In our servo motor each of the twelve stator coils is wound on a mandrel, over its insulation, and then pushed onto its tooth. This piece goes under the end turns at the front. It keeps the wire off the steel and holds the turns in place.

Radii count from the motor's axis, heights from the paper liner's end. The tooth with its liner is 4.64 mm wide. The coil fills radii 17.3 to 24.1 mm and builds up 3.4 mm thick, from 1.12 mm enamelled wire. The enamel shouldn't stretch by more than about 45%.

After winding, a yoke of 50.6 mm bore slides over all twelve. The rotor turns in a 31.8 mm bore. The motor's front shield leaves 6.3 mm of height. The winding is held to 130 °C, and the piece must be flame-retardant. We need 36,000 a year.

At 36,000 a year a small mould pays, and PBT with 30% glass, in a V0 grade, suits the heat.

The foot is 1 mm thick and as wide as the lined tooth. Its two long top edges are rounded to 0.8 mm. The wire's outer fibre then stretches by 1.12/(2·0.8 + 1.12) = 41%; a sharp edge would crack the enamel.

Two flags, 1 mm thick, hold the turns between radii 17.3 and 24.1 mm. They are 5.3 mm high, while the turns reach 1 + 3.4 = 4.4 mm, so the top layer can't slip off, and 1 mm stays free to the shield. The outer flag ends at 25.1 mm; its corners lie at 25.2 mm and pass the yoke's 25.3 mm. The inner one starts at 16.3 mm, outside the rotor's bore.

The flags have 0.5° of draft, so the piece leaves the mould straight upward.

CAD program (build123d, mm):

```python
"""End insulator."""

from build123d import *

BOND = 0.04
TOOTH_W = 4.2
LINER_T = 0.2
COIL_IN = 17.3
COIL_OUT = 24.1
INSULATOR_T, INSULATOR_H, INSULATOR_R, FLAG_T, INSULATOR_DRAFT = 1, 5.3, 0.8, 1, 0.5
OUTWARD = (Align.MIN, Align.CENTER)
BOBBIN_W = TOOTH_W + BOND + 2 * LINER_T


def insulator_foot():
    """The plate under the end turns, rounded where the wire bends over it, with its outer flag."""
    with BuildPart() as foot:
        with Locations((COIL_IN, 0)):
            Box(COIL_OUT - COIL_IN, BOBBIN_W, INSULATOR_T, align=(*OUTWARD, Align.MIN))
        fillet(foot.edges().filter_by(Axis.X).group_by(Axis.Z)[-1], INSULATOR_R)
        with Locations((COIL_IN - FLAG_T, 0), (COIL_OUT, 0)):
            Box(FLAG_T, BOBBIN_W, INSULATOR_T, align=(*OUTWARD, Align.MIN))
        with BuildSketch(Plane.XY.offset(INSULATOR_T)):
            with Locations((COIL_OUT, 0)):
                Rectangle(FLAG_T, BOBBIN_W, align=OUTWARD)
        extrude(amount=INSULATOR_H - INSULATOR_T, taper=INSULATOR_DRAFT)
    return foot.part


with BuildPart() as insulator:
    add(insulator_foot())
    with BuildSketch(Plane.XY.offset(INSULATOR_T)):  # a flag keeps the end turns out of the bore
        with Locations((COIL_IN - FLAG_T, 0)):
            Rectangle(FLAG_T, BOBBIN_W, align=OUTWARD)
    extrude(amount=INSULATOR_H - INSULATOR_T, taper=INSULATOR_DRAFT)

result = insulator.part
```
